- What it does: leads air from above a deck into the eye of a blower wheel below.
- Datum: the wheel's axis and the deck's top face (z = 0).
- The deck has a hole 294 in diameter, through which the 280 wheel is lifted in and out together with this part.
- Six M5 threads in the deck on a radius of 157, evenly spaced, the first at -6° from the unit's long axis.
- The wheel's upper rim lies at z = -22, with an eye of 238. It turns at up to 1250 rpm; keep at least 2 clear of it.
- The motor's rubber mounts stand outside a diameter of 430, and its arms begin at z = 10.
- Flow is up to 0.4 m³/s of prefiltered air, 0 to 40 °C.
- Make 300 a year.

Air that turns over a sharp edge breaks away and reaches the blades unevenly, so the inlet needs a rounded mouth. I spin it from 1.5 mm 5052 aluminium. A spinning former is a cheap turned tool, which suits 300 a year better than a press die.

The flange is 334 mm across and covers the 294 mm hole by 20 mm all round. The six 5.5 mm holes lie in the middle of that band and are drilled in a jig.

The mouth rolls into a throat of 232 mm with a radius of 13.5 mm on the air side. The ring ends 19 mm below the deck, 3 mm above the wheel's rim, and its throat is 6 mm smaller than the wheel's eye, so the air enters the eye and not the edge of the rim. At the bottom the metal turns inward as a small lip, which stiffens the free edge and leaves an opening of 223.5 mm.

The part in CadQuery (millimetres):

```python
"""Inlet ring. Lies between motor and wheel, and lifts out with them."""

import cadquery as cq

ALU = 1.5  # thickness of the sheet
LIP_R, LIP_FLAT = 2.5, 0.5  # the lip of a spun ring: its radius in thicknesses, and its flat
CLEAR_5 = 5.5
THROAT_D, BELL_R, RING_DROP = 232, 12, 19
RING_D, RING_SCREW_R, RING_SCREW_COUNT = 334, 157, 6
RING_SCREW_TURN = -6  # degrees; keeps their nuts clear of what is fixed under the deck


def bell_mouth(rim, throat, bell, top, bottom, t):
    """A flange, a bell and a throat, whose edge turns in as a small stiffening lip."""
    r, lip = throat / 2, LIP_R * t
    bell_x, bell_z = r + t + bell, top - t - bell  # centre of the bell's bend
    lip_x, lip_z = r - lip, bottom + t + lip  # centre of the lip's bend
    return (
        cq.Workplane("XZ")
        .moveTo(rim / 2, top)
        .lineTo(bell_x, top)
        .tangentArcPoint((r, bell_z), relative=False)
        .lineTo(r, lip_z)
        .tangentArcPoint((lip_x, bottom + t), relative=False)
        .lineTo(lip_x - LIP_FLAT, bottom + t)
        .lineTo(lip_x - LIP_FLAT, bottom)
        .lineTo(lip_x, bottom)
        .tangentArcPoint((r + t, lip_z), relative=False)
        .lineTo(r + t, bell_z)
        .tangentArcPoint((bell_x, top - t), relative=False)
        .lineTo(rim / 2, top - t)
        .close()
        .revolve(360, (0, 0, 0), (0, 1, 0))
    )


ring = (
    bell_mouth(RING_D, THROAT_D, BELL_R, ALU, -RING_DROP, ALU)
    .faces(">Z")
    .workplane(origin=(0, 0, ALU))
    .polarArray(RING_SCREW_R, RING_SCREW_TURN, 360, RING_SCREW_COUNT)
    .hole(CLEAR_5)
)

result = ring
```
